Lay out the carrier for a robot's chest electronics. It lies on the flat floor of a plastic shell, 252 x 357 mm, and its screws go through the shell into ribs behind. Datum: the chest's centre, x right, y up.

M5 screws at x ±55, y -7 and 153. Lead holes of 25 mm at (0, 73) and (82, -152); of 14 mm at (-32, -34), (32, -28), (-62, -158) and (32, 74).

It carries, by M3 screw spacing x width: four motor drivers 60 x 44, amplifier 110 x 56, microphone receiver 80 x 50, converter 68 x 56, fuse block 70 x 20. Their flanges run 4.5 mm past each screw. Also a circuit board of 96 x 76 with holes 86 x 66. Together they weigh about 0.7 kg. There's no access from behind. One a year.

With no access from behind, every module screw needs its thread in the tray. A 4 mm plate gives M3 eight turns, and that sets the thickness; 0.7 kg would need far less. I laser-cut it flat from 5052-H32, 250 x 352 mm with 14 mm corners, so it drops onto the shell's floor with about 1 mm to spare at the sides. Screwed down, it spreads the clamping force over the plastic.

The fixed holes decide the layout. The four drivers stand in a column at x = -84, clear of the lead holes near the middle. The column opens by 12 mm at y = -7 to let the M5 screw's head through. Amplifier and receiver lie across the top, just under the upper screws. Converter and board fill the right side, and the fuse block sits at the bottom between the two lower lead holes. That makes 20 tapped holes and 10 openings.

The model, in CadQuery:

```python
"""Tray."""

import cadquery as cq

SPINE_PORTS = ((850, 20), (1103, 16), (1126, 14))  # height and diameter
RIB_Z = (770, 930)
RIB_SCREW = 55
CHEST_Z = 777
TRAY, TRAY_T = (250, 352), 4
DRIVER_AT = [(-84, y) for y in (-82, -35, 21, 67)]
AMPLIFIER_AT, MIC_AT, CONVERTER_AT, BUS_AT, CONTROL_AT = (-62, 118), (72, 112), (76, 35), (5, -148), (74, -80)
CONTROL_HOLES = (86, 66)
CHEST_PORTS = [(0, SPINE_PORTS[0][0] - CHEST_Z, 25), (-32, -34, 14), (32, -28, 14), (82, -152, 25), (-62, -158, 14), (32, 74, 14)]
CLEAR = {2: 2.4, 2.5: 2.9, 3: 3.4, 4: 4.5, 5: 5.5, 6: 6.6, 8: 9}
SIDES = (1, -1)


def corners(w, h, x=0, y=0):
    return [(x + i * w / 2, y + j * h / 2) for i in SIDES for j in SIDES]


def span(size, middle=0):
    return middle - size / 2, middle + size / 2


CHEST_SCREWS = [(x, z - CHEST_Z) for z in RIB_Z for x in span(2 * RIB_SCREW)]
TRAY_OPENINGS = CHEST_PORTS + [(x, y, CLEAR[5]) for x, y in CHEST_SCREWS]

DRIVER, AMPLIFIER, MIC_RECEIVER, CONVERTER, BUS_BAR = (60, 44, 18), (110, 56, 26), (80, 50, 20), (68, 56, 24), (70, 20, 16)
MODULES = [(DRIVER, at) for at in DRIVER_AT] + [(AMPLIFIER, AMPLIFIER_AT), (MIC_RECEIVER, MIC_AT), (CONVERTER, CONVERTER_AT), (BUS_BAR, BUS_AT)]
TRAY_MODULE_HOLES = [(x, at[1]) for size, at in MODULES for x in span(size[0], at[0])]
TRAY_BOARD_HOLES = corners(*CONTROL_HOLES, *CONTROL_AT)
TRAY_HOLES = TRAY_MODULE_HOLES + TRAY_BOARD_HOLES  # M3, tapped through


def make_tray():
    tray = (
        cq.Workplane("XY")
        .box(*TRAY, TRAY_T, centered=(True, True, False))
        .edges("|Z")
        .fillet(14)
        .faces(">Z")
        .workplane(origin=(0, 0, 0))
    )
    for x, y, d in TRAY_OPENINGS:
        tray = tray.pushPoints([(x, y)]).hole(d)
    return tray.pushPoints(TRAY_HOLES).hole(3)


result = make_tray()
```
